- Closes the open side of a pivot eye on a robot's links and stops the bearing's outer ring from creeping out.
- The eye is cast iron with an 80 mm H7 bore. Heights are from its outer face, which is at least 97 mm across.
- The bearing's outer ring ends 16.8 mm below the face and may be touched only outside 70 mm diameter. A lip holds its other side.
- A 46 mm plate and two screw heads turn with the pin inside the bore, and reach to 5.8 mm below the face.
- No steady axial load; occasional knocks from outside.
- Dust and washing down. The bearing has seals of its own, but dirt should not collect on them.
- The eye's flank has no room for threads.
- 1,200 a year.

With no threads to use, the cap has to hold itself, so it is a press fit. Its spigot is 80.09 mm across in the 80 mm bore. That squeeze puts at most about 0.09 / 80 × 69,000 = 78 MPa round the wall, well within 6061-T6. Aluminium also grows more than iron when it warms, which tightens the fit.

The spigot is 16.8 mm long, so its rim reaches the bearing's outer ring just as the flange meets the eye. Inside it is hollowed to 71 mm, which leaves a 4.5 mm wall standing only on the part of the ring that may be touched. The roof starts 2 mm below the eye's face and clears the turning screw heads by 3.8 mm.

The flange is 90 mm across and 4 mm thick, with a 1.5 mm chamfer that sheds knocks. It is turned from bar and painted.

The part in build123d (millimetres):

```python
"""Eye cap."""

from build123d import *

EYE_BEARING = (40, 80, 30.2)
EYE_W = 52
EYE_LIP = 5
EYE_LIP_D = 71
CAP_D = 90


def turned(profile):
    """A solid of revolution about Z through corners (diameter, z) or (diameter, z, chamfer)."""
    points = []
    for before, corner, after in zip(profile[-1:] + profile, profile, profile[1:] + profile[:1]):
        here = Vector(corner[0] / 2, 0, corner[1])
        points += [here + (Vector(p[0] / 2, 0, p[1]) - here).normalized() * corner[2] for p in (before, after)] if len(corner) > 2 else [here]
    return Solid.revolve(Face(Wire.make_polygon(points)), 360, Axis.Z)


def cap_profile(spigot, depth, hollow, d, thickness, roof=-2):
    return [(0, roof), (hollow, roof), (hollow, -depth, 0.5), (spigot, -depth, 1), (spigot, 0), (d, 0, 0.5), (d, thickness, 1.5), (0, thickness)]


CAP_DEPTH = EYE_W - EYE_LIP - EYE_BEARING[2]
profile = cap_profile(EYE_BEARING[1] + 0.09, CAP_DEPTH, EYE_LIP_D, CAP_D, 4)

with BuildPart() as part:
    add(turned(profile))

result = part.part
```
